A bit chuck locks its bit with one ball. The operator pulls this ring down to free the bit. Depths are measured downward from the chuck's shoulder, which is 14 mm across and stops the ring at rest.

- It slides on a 10 mm barrel that ends at depth 14.
- Ball: 2.5 mm, centred at depth 3.5. Locked, its outer point is 5.0 mm from the axis. For the bit to pass, it needs 5.7 mm.
- Spring: 11.3 mm outside. It stands on a fixed washer, 11.9 mm across, whose upper face is at depth 11.8. It is 7.3 mm long at rest and pushes up with 3.8 N.
- Stroke: 2.5 mm, ended by that washer.
- It must be no wider than the shoulder, and hold in greasy fingers.
- 200 a year.

All its work is done by steps in a bore, so it is a lathe part. Free-cutting steel gives short chips in the small bore, and blackening is enough indoors.

The ring is 13.5 mm long and 13.4 mm across, just inside the shoulder. A land of 10.1 mm bore, from depth 2.5 to 4.5, guides it on the barrel and covers the ball. Above the land the bore opens to 12 mm. Pulled down 2.5 mm, the ring brings this room to the ball, which can move out to 6 mm. The ramp between them is at 45 degrees and pushes the ball home again.

The land's lower face is the spring's seat. The spring lies in an 11.5 mm bore. Lower down, a 12 mm mouth passes over the washer, and its step meets the washer after 2.5 mm.

Three grooves, 0.25 mm deep, give grip. The wall is nowhere under 0.7 mm, apart from the broken edges.

The model, in build123d:

```python
"""Chuck sleeve. z = 0 is its lower end and z runs upward: at rest, depth = 13.5 - z."""

from build123d import *

SLEEVE_D, SLEEVE_L, SLEEVE_TRAVEL, SLEEVE_GROOVES, SLEEVE_GROOVE_D = 13.4, 13.5, 2.5, (5.5, 8, 10.5), 12.9
SLEEVE_ROOM, SLEEVE_MOUTH, SLEEVE_LAND, SLEEVE_BORE = 11.5, 12, (9, 11), 10.1
CHUCK_SPRING = dict(wire=0.6, outer=11.3, active_coils=3, free_length=18, fitted_length=7.3)


def stepped(z, *rows, edge=0.3, bore=False):
    """(diameter, z) points of a shaft or bore from rows of (diameter, up to z), with a lead-in on each outer corner."""
    sign, points = -1 if bore else 1, []
    for k, (d, top) in enumerate(rows):
        drops = [sign * (d - rows[j][0]) / 2 if 0 <= j < len(rows) else 9 for j in (k - 1, k + 1)]
        low, high = [min(edge, round(drop / 2, 1)) if drop >= 0.2 else 0 for drop in drops]
        points += [(d - 2 * sign * low, z), (d, z + low)] if low else [(d, z)]
        points += [(d, top - high), (d - 2 * sign * high, top)] if high else [(d, top)]
        z = top
    return points


def turned(outside, inside=None):
    """The half section between two (diameter, z) contours."""
    inside = inside or [(0, outside[0][1]), (0, outside[-1][1])]
    with BuildSketch(Plane.XZ) as section:
        Polygon(*[(d / 2, z) for d, z in outside + inside[::-1]], align=None)
    return section.sketch


def ring(outer, inner):
    with BuildSketch() as face:
        Circle(outer / 2)
        Circle(inner / 2, mode=Mode.SUBTRACT)
    return face.sketch


CHUCK_WASHER_T = 0.5
CHUCK_WASHER_Z = SLEEVE_LAND[0] - CHUCK_SPRING["fitted_length"] - CHUCK_WASHER_T
SLEEVE = stepped(0, (SLEEVE_D, SLEEVE_L), edge=0.2)
SLEEVE_INSIDE = stepped(0, (SLEEVE_MOUTH, CHUCK_WASHER_Z + CHUCK_WASHER_T + SLEEVE_TRAVEL), (SLEEVE_ROOM, SLEEVE_LAND[0]), (SLEEVE_BORE, SLEEVE_LAND[1]), edge=0, bore=True)
SLEEVE_INSIDE += [(SLEEVE_MOUTH, SLEEVE_LAND[1] + (SLEEVE_MOUTH - SLEEVE_BORE) / 2), (SLEEVE_MOUTH, SLEEVE_L)]  # a ramp of 45 degrees pushes the ball home
SLEEVE_GROOVE_W = 0.9

with BuildPart() as sleeve:
    revolve(turned(SLEEVE, SLEEVE_INSIDE))
    for z in SLEEVE_GROOVES:
        extrude(Pos(Z=z) * ring(SLEEVE_D + 1, SLEEVE_GROOVE_D), amount=SLEEVE_GROOVE_W, mode=Mode.SUBTRACT)

result = sleeve.part
```
